- Middle section of a floating screw drum that drives a 16 kg robot through silt and water.
- Datum: drum axis; z = 0 at mid-length; seams at z = ±86.
- End sections: core 124 mm across, two left-handed flights of 206 mm lead and 164 mm crest. The flights run on across the seams; one crest lies at 0° at z = 0.
- Joint rings enter 20.5 mm at each seam: 119.8 mm across near the seam, then 118.7 with a 2.5 mm O-ring on a 115 mm groove, 17 mm in.
- Each ring has six M3 threads, 10 mm from the seam, 60° apart, one at -52° at the +z end and +52° at the other.
- Loads: 12 N m peak torque through one ring, half the robot's weight on the crests, water at 5 m.
- Abrasive grit, -20 to 55 °C. 100 a year.

A light, watertight shell with helical flights would waste most of a billet, so it is moulded, in PP-GF30.

The inside is cored from both ends with 0.5 degrees of draft. The wall grows from 2.8 mm at the mouths to about 3.5 at mid-length. The ring seats are bored afterwards, where moulding isn't exact enough: 120 mm at the screws, then a ramp down to 119. The O-ring so passes the screw holes unsqueezed and ends a fifth compressed.

Under the screws 2.0 mm of wall remain, just enough for a countersunk M3 head 1.9 deep. At 12 N m each of six screws carries about 33 N.

The flights are 5 mm thick at the root and 2.5 at the crest, with 3 mm root blends. Their flanks lean only 3.6 degrees, so straight slides release the helix within about 7 degrees of each slide's middle and lock on it everywhere else. The part must instead be turned out of an undivided cavity along its 206 mm lead. The toolmaker must settle how it is turned, and how much shrinkage the flights bear on the way out, before the tool is cut.

CAD program (FreeCAD, mm):

```python
"""Left drum middle."""

import math

import FreeCAD as App
import Part
from FreeCAD import Vector

CLEAR = {1.6: 1.8, 2: 2.4, 2.5: 2.9, 3: 3.4, 4: 4.5, 5: 5.5}  # ISO 273, medium
SINK = 2.24  # ISO 10642: the head's diameter over the thread's
LEAD_IN = 0.5
SEAM = 86  # from the middle
CORE_R = 62
CREST_R = 82
LEAD, STARTS = 206, 2
FLIGHT_H, FLIGHT_ROOT, FLIGHT_TIP, FLIGHT_BLEND, FLIGHT_RIBS = CREST_R - CORE_R, 5, 2.5, 3, 24
SEAM_SCREWS = 6
SEAM_ROW = 10
SEAM_PHASE = 52
SEAM_HOLE_L = 6
DRAFT = 0.5
SHELL_WALL = 2.8
HOLLOW_D = 2 * (CORE_R - SHELL_WALL)
SHELL_BORE = 120
SEAL_BORE = 119
RAMP_FROM = 12.5
RAMP_TO = 14
SHELL_PLAY = 0.2
JOINER_HALF = 20.5
ENDS = (-1, 1)  # bow, stern
AXIS = Vector(0, 0, 1)


def polar(radius, angle):
    return radius * math.cos(math.radians(angle)), radius * math.sin(math.radians(angle))


def countersunk(d, depth, mouth, inward):
    """A clearance hole for an ISO 10642 head that lies flush."""
    head = Part.makeCone(SINK * d / 2 + LEAD_IN, d / 2, (SINK - 1) * d / 2 + LEAD_IN, mouth - inward * LEAD_IN, inward)
    return head.fuse(Part.makeCylinder(CLEAR[d] / 2, depth, mouth, inward))


def flight_half(height):
    """Half of a flight's thickness along the axis, at a height over the core."""
    return (FLIGHT_ROOT - (FLIGHT_ROOT - FLIGHT_TIP) * height / FLIGHT_H) / 2


def on_core(along, height, z):
    """A corner of a section that winds left-handed round the core: so high over it, and z from the section's middle."""
    return Vector(*polar(CORE_R + height, -360 * along / LEAD), along + z)


def line(a, b):
    return Part.LineSegment(a, b).toShape()


def flight(start, stop):
    """One flight with its root blends between two distances from the drum's middle; its crest is trimmed later."""
    foot, top, ribs = flight_half(FLIGHT_BLEND) + FLIGHT_BLEND, FLIGHT_H + 1.5, []
    blend = []
    for angle in (180, 225, 270):
        height, z = polar(FLIGHT_BLEND, angle)
        blend.append((FLIGHT_BLEND - 0.2 + height, foot + z))
    corners = [(-1, foot), *blend, (top, flight_half(top))]
    count = math.ceil((stop - start) * FLIGHT_RIBS / LEAD)
    for k in range(count + 1):
        along = start + (stop - start) * k / count
        near = [on_core(along, height, -z) for height, z in corners]
        far = [on_core(along, height, z) for height, z in corners]
        ribs.append(Part.Wire([
            line(near[0], near[1]),
            Part.Arc(near[1], near[2], near[3]).toShape(),
            line(near[3], near[4]),
            line(near[4], far[4]),
            line(far[4], far[3]),
            Part.Arc(far[3], far[2], far[1]).toShape(),
            line(far[1], far[0]),
            line(far[0], near[0]),
        ]))
    return Part.makeLoft(ribs, True, False, False, 8)


def seam_angles(hand):
    """A ring of screws beside a seam; hand 1 is right-handed."""
    return [hand * SEAM_PHASE + 360 * k / SEAM_SCREWS for k in range(SEAM_SCREWS)]


SEAT_L = JOINER_HALF + SHELL_PLAY
JOINER_SEAT = [(SHELL_BORE + 2 * LEAD_IN, 0), (SHELL_BORE, 3 * LEAD_IN), (SHELL_BORE, RAMP_FROM), (SEAL_BORE, RAMP_TO), (SEAL_BORE, SEAT_L)]


def drafted(d, depth):
    """A cored diameter, so far in from its mouth."""
    return d - 2 * depth * math.tan(math.radians(DRAFT))


def drum_middle_skin():
    # core and flights run past the seams, then both ends are cut square
    half = SEAM + 4 * FLIGHT_ROOT
    base = Vector(0, 0, -half)
    # half a turn keeps the cylinder's seam line clear of the crest
    crest = Part.makeCylinder(CREST_R, 2 * half, base).rotated(Vector(0, 0, 0), AXIS, 180)
    blade = flight(-SEAM - 2 * FLIGHT_ROOT, SEAM + 2 * FLIGHT_ROOT).common(crest)
    skin = Part.makeCylinder(CORE_R, 2 * half, base)
    for k in range(STARTS):
        skin = skin.fuse(blade.rotated(Vector(0, 0, 0), AXIS, 360 * k / STARTS))
    return skin.common(Part.makeCylinder(CREST_R + 5, 2 * SEAM, Vector(0, 0, -SEAM)))


def make_left_drum_middle():
    drum = drum_middle_skin()
    for end in ENDS:
        mouth, inward = Vector(0, 0, end * SEAM), Vector(0, 0, -end)
        drum = drum.cut(Part.makeCone(HOLLOW_D / 2, drafted(HOLLOW_D, SEAM) / 2, SEAM, mouth, inward))
        for (d1, depth1), (d2, depth2) in zip(JOINER_SEAT, JOINER_SEAT[1:]):
            place = mouth + inward * depth1
            if d1 == d2:
                ring = Part.makeCylinder(d1 / 2, depth2 - depth1, place, inward)
            else:
                ring = Part.makeCone(d1 / 2, d2 / 2, depth2 - depth1, place, inward)
            drum = drum.cut(ring)
    for end in ENDS:
        for angle in seam_angles(-end):
            mouth = Vector(*polar(CORE_R, angle), end * (SEAM - SEAM_ROW))
            inward = Vector(*polar(-1, angle), 0)
            drum = drum.cut(countersunk(3, SEAM_HOLE_L, mouth, inward))
    return drum


result = make_left_drum_middle()
Part.show(result)
```
